- This plate closes one end of a battery box in a lifting beam and carries the operator's fittings.
- It is welded between two walls 242 mm apart, on a flat floor. Heights count from that floor.
- The walls end at 187 mm. The lid's underside is at 191 mm, with 230 mm free between its seals and a 16 mm overhang outside.
- At least 8 cm² of battery air must leave over the plate.
- Fittings: key switch, charge socket and lamp with 22 mm barrels, heads up to 30 mm and nuts 31 mm over corners; aerial with a 12 mm stud and a 30 mm head.
- An equipment deck behind reaches 120 mm.
- Sling load: at each side edge, 9.3 kN upward acting 84 mm outside it, and 2.9 kN inward.
- Rain and mud; 100 a year.

The air outlet sets the height. At 187 mm the plate ends flush with the walls and leaves 4 × 230 mm = 9.2 cm² under the lid.

All four fittings stand in one row 160 mm up. There the nuts clear the deck by 24 mm, and the heads sit close under the lid's overhang, out of most rain. Spacings of 44, 44 and 40 mm leave at least 10 mm between heads. Holes are 0.3 mm over the barrels, so sealing washers cover the gap.

The plate also props the walls apart. The side load bends it in its own plane with 9.3 × 0.084 = 0.78 kN m. Through a 22.3 mm hole that gives about 35 MPa with the direct push, so 6 mm S355 is ample. It is laser-cut with all its holes, welded in and painted with the beam.

CAD program (FreeCAD, mm):

```python
"""Left bulkhead, lying on its outer face: x runs across the beam, y up from the floor. BEAM_Z, FLOOR_TOP and PANEL_Z are heights above the ground on which the lifting beam stands."""

import FreeCAD as App
import Part
from FreeCAD import Vector

PAD_H = 90
BEAM_W = 254
BEAM_H = 193
PLATE = 6
BEAM_Z = PAD_H + 46
FLOOR_TOP = BEAM_Z + PLATE
INNER_W = BEAM_W - 2 * PLATE
BULKHEAD_H = BEAM_H - PLATE
PANEL_Z = 302
ISOLATOR, CHARGE_SOCKET, LAMP, AERIAL = (-52, 22, 40), (-8, 22, 30), (36, 22, 34), (76, 12, 16)
PANEL_PLAY = 0.3
holes = [(thread + PANEL_PLAY, (y, PANEL_Z - FLOOR_TOP)) for y, thread, _ in (ISOLATOR, CHARGE_SOCKET, LAMP, AERIAL)]

plate = Part.makeBox(INNER_W, BULKHEAD_H, PLATE, Vector(-INNER_W / 2, 0, 0))
for diameter, (x, y) in holes:
    plate = plate.cut(Part.makeCylinder(diameter / 2, PLATE + 2, Vector(x, y, -1)))

result = plate
Part.show(result)
```
